A drone's landing leg fits in a round socket welded under a flat 8 mm aluminium plate. The joint needs a stiffener on its inboard side.

Take as datum the point where the leg's axis meets the plate's underside.

- The plate is bolted to the body in two rows, 28 and 178 mm inboard of the datum.
- Along its centreline, between two slots, the plate has a solid strip 38 mm wide.
- The socket is 64 mm in diameter. The plane through its axis and the plate's centreline is tilted 15.4 degrees from vertical. In that plane the leg leans outward by 20.7 degrees as it goes down.
- A hard landing sends about 3 kN up the leg.
- The same stiffener must serve left-hand and right-hand legs.
- Mud, rain and -20 to +40 °C are normal.

We need 600 a year.

The leg pushes 28 mm outside the outer bolt row. As it leans, only 2.7 of the 3 kN acts straight up, and tips the plate with about 76 N m. The stiffener should carry that inboard toward the second row. A flat web in the plane of the leg's axis does it, and meets the round socket along a straight line.

It is laser-cut from 6 mm 6061-T6, the same weldable family as its neighbours, then welded all round and coated with them. The top edge runs about 126 mm along the solid strip and ends 160 mm from the datum, 18 mm short of the inner bolts. At the socket the web is 45 mm deep, and it tapers inboard because the moment falls that way.

Neither end runs out to a feather edge: the heel is 6 mm high and the foot has an 8 mm land, so there is metal for the weld. The top edge sits 0.8 mm low, because a tilted web touches the plate with one corner only. Turned over, the flat piece fits the other hand.

The model, in CadQuery:

```python
"""Leg gusset."""

import math
import cadquery as cq

BODY_Z = 905
LEG_TOP_R = 850
LEG_SPLAY = 23.5
LEG_RAKE = 10.5
LEG_TOP = (LEG_TOP_R * math.cos(math.radians(30)), LEG_TOP_R / 2)
LEG_PLATE_T = 8
SOCKET_D = 64
GUSSET_T, GUSSET_H, GUSSET_FROM = 6, 45, 690


def sin(degrees):
    return math.sin(math.radians(degrees))


def cos(degrees):
    return math.cos(math.radians(degrees))


def leg_axes(fore, left):
    """A leg's direction up from the skid, and the direction of its socket's bolts."""
    along = cq.Vector(-fore * sin(LEG_RAKE), -left * sin(LEG_SPLAY) * cos(LEG_RAKE), cos(LEG_SPLAY) * cos(LEG_RAKE))
    return along, along.cross(cq.Vector(0, 0, -1)).normalized()


def gusset_plane(fore, left):
    """Holds the leg's axis and the middle line of its plate. It starts where the axis meets the plate, X outward and Y up."""
    along, outward = leg_axes(fore, left)[0], cq.Vector(fore * LEG_TOP[0], left * LEG_TOP[1], 0).normalized()
    origin = cq.Vector(fore * LEG_TOP[0], left * LEG_TOP[1], BODY_Z) - along * (LEG_PLATE_T / along.z)
    return cq.Plane(origin=origin, xDir=outward, normal=outward.cross(along))


plane = gusset_plane(1, 1)
along = plane.toLocalCoords(plane.origin + leg_axes(1, 1)[0])
top, heel = -GUSSET_T / 2 * abs(plane.zDir.z) / plane.yDir.z, GUSSET_FROM - LEG_TOP_R


def on_socket(y):
    return (y * along.x - SOCKET_D / 2) / along.y, y


toe = on_socket(-GUSSET_H)[0] - 8

gusset = (
    cq.Workplane("XY")
    .polyline([(heel, top), (heel, top - 6), (toe, -GUSSET_H), on_socket(-GUSSET_H), on_socket(top)])
    .close()
    .extrude(GUSSET_T / 2, both=True)
    .edges(cq.selectors.NearestToPointSelector((heel, top - 6, 0)))
    .fillet(2)
    .edges(cq.selectors.NearestToPointSelector((toe, -GUSSET_H, 0)))
    .fillet(4)
)

result = gusset
```
